- The thread of a moulded insulator. It screws on a live tip body and shuts in the welding gas.
- Datum: its seating face; + is forward.
- Tip body: a 16 mm collar with flats 14 mm apart meets the face. M12 × 1 male thread runs from +2 to +10, then tapers to a 10 mm shank at +11.
- Surroundings: a brass shell, 19 mm in bore, with its floor at +16.5. At least 1.2 mm of insulating compound must fit between.
- Moulding: the piece stands on a plain pin. Compound arrives under pressure from the front and must not reach the thread. It must be impossible to fit upside down.
- Loads: 6 N m tightening; 50 N sideways at +89.
- Up to 260 °C.
- 2,000 a year.

A thread cut in the compound would wear and leak, so this one is in brass, turned from C360 bar. Seat, thread and land are cut in one chucking, which keeps the seat square to the thread.

At 16 mm across and 15 mm long, it leaves 1.5 mm of compound round it and in front. A groove 0.5 mm deep and 3 mm wide at mid-length locks it against pulling out. The outside is knurled against turning, though drawn plain.

The thread stops at +13, three pitches beyond the male end. The last 2 mm stay at 11 mm bore and are reamed, so they close on the mould's pin and keep compound out. At the seat the bore opens to 12.2 mm for 2 mm. Only this end passes over the pin's larger step, so the piece goes in one way round.

The model, in OpenSCAD:

```openscad
// Insulator insert. Z points forward, from the face that seats on the tip body.

$fn = 96;
eps = 0.01;

CARBIDE_POINT = 140;
FLAT_POINT = 180;
INSULATOR_THREAD = [12, 1];
RELIEF_W = 2;
TAP_LEAD = 3;
BODY_COLLAR_L = 5;
BODY_THREAD_END = 15;
ANCHOR_DEPTH = 0.5;
ANCHOR_W = 3;
INSERT_D = 16;
INSERT_L = 15;
INSERT_PILOT_D = 12.2;  // lets the insert down on the mould's pin one way only
INSERT_TAP_DEPTH = BODY_THREAD_END - BODY_COLLAR_L + TAP_LEAD * INSULATOR_THREAD[1];  // the reamed land beyond it shuts on that pin

function tap_drill(thread) = thread[0] - thread[1];

// Length of a drill's point.
function point_l(d, angle) = d / 2 * tan(90 - angle / 2);

// Hole on Z that is d across from mouth up to bottom, and ends in the drill's point.
module drilled(d, mouth, bottom, angle = FLAT_POINT) {
    rotate_extrude()
        polygon([
            [0, mouth],
            [d / 2, mouth],
            [d / 2, bottom],
            [0, bottom + point_l(d, angle)]
        ]);
}

// Square groove between two diameters, from z up.
module groove(d0, d1, z, width) {
    rotate_extrude()
        translate([d0 / 2, z])
            square([(d1 - d0) / 2, width]);
}

difference() {
    cylinder(d = INSERT_D, h = INSERT_L);  // knurled on both sides of its groove; drawn plain
    groove(INSERT_D - 2 * ANCHOR_DEPTH, INSERT_D + 2 * eps, (INSERT_L - ANCHOR_W) / 2, ANCHOR_W);
    drilled(tap_drill(INSULATOR_THREAD), -eps, INSERT_L + eps);
    drilled(INSULATOR_THREAD[0], -eps, INSERT_TAP_DEPTH);
    drilled(INSERT_PILOT_D, -eps, RELIEF_W, CARBIDE_POINT);
}
```
